Rain must stay out of a small hand-control box on a field cart, where the box closes on a flat metal plate. Design the seal between them.

- The box's rim is 95 x 75 mm outside, with 3 mm corner radii. It is 5 mm wide, and widens to 14 x 14 mm lands in the corners.
- Four M3 screws pull the joint together, at 41 and 31 mm either way from the middle.
- Round each screw the box has a collar, 7 mm across and 1 mm high, that meets the plate and fixes the gap.
- The rim is printed plastic, with a slightly rough face.
- The box may be opened for repairs.
- 60 a year.

The collars hold the gap at 1 mm, so thickness is the real choice. Foam 1.5 mm thick is squeezed by a third. That fills a rough printed face without bending the rim between the screws. Closed cells keep the foam from soaking up water.

The outline follows the rim, so the whole width seals. In the corners the seal fills the 14 mm lands and surrounds each screw. Its holes are 7.4 mm, 0.2 mm clear of the collars all round, so no foam is trapped under a collar to hold the joint open. Between hole and inner edge 3.8 mm of foam remains, and that stops water which creeps in along a screw.

It is one flat piece cut from sheet, easy to replace when the box has been opened.

The part in CadQuery (millimetres):

```python
"""Control gasket."""

import cadquery as cq

CONTROL_L = 95
CONTROL_W = 75
CONTROL_R = 3
CONTROL_BOSSES = [(a * 41, b * 31) for a in (-1, 1) for b in (-1, 1)]
CONTROL_RIM = 5
CORNER_BOSS = 14
CONTROL_GASKET_T = 1.5
COLLAR_D = 7


def control_room(wall, height):
    """The inside of the control box, between its corner bosses."""
    bosses = (
        cq.Workplane("XY")
        .rarray(CONTROL_L, CONTROL_W, 2, 2)
        .rect(2 * CORNER_BOSS, 2 * CORNER_BOSS)
        .extrude(height)
        .edges("|Z")
        .fillet(CONTROL_R)
    )
    return (
        cq.Workplane("XY")
        .rect(CONTROL_L - 2 * wall, CONTROL_W - 2 * wall)
        .extrude(height)
        .cut(bosses)
    )


result = (
    cq.Workplane("XY")
    .rect(CONTROL_L, CONTROL_W)
    .extrude(CONTROL_GASKET_T)
    .edges("|Z")
    .fillet(CONTROL_R)
    .cut(control_room(CONTROL_RIM, CONTROL_GASKET_T))
    .cut(
        cq.Workplane("XY")
        .pushPoints(CONTROL_BOSSES)
        .circle(COLLAR_D / 2 + 0.2)
        .extrude(CONTROL_GASKET_T)
    )
)
```
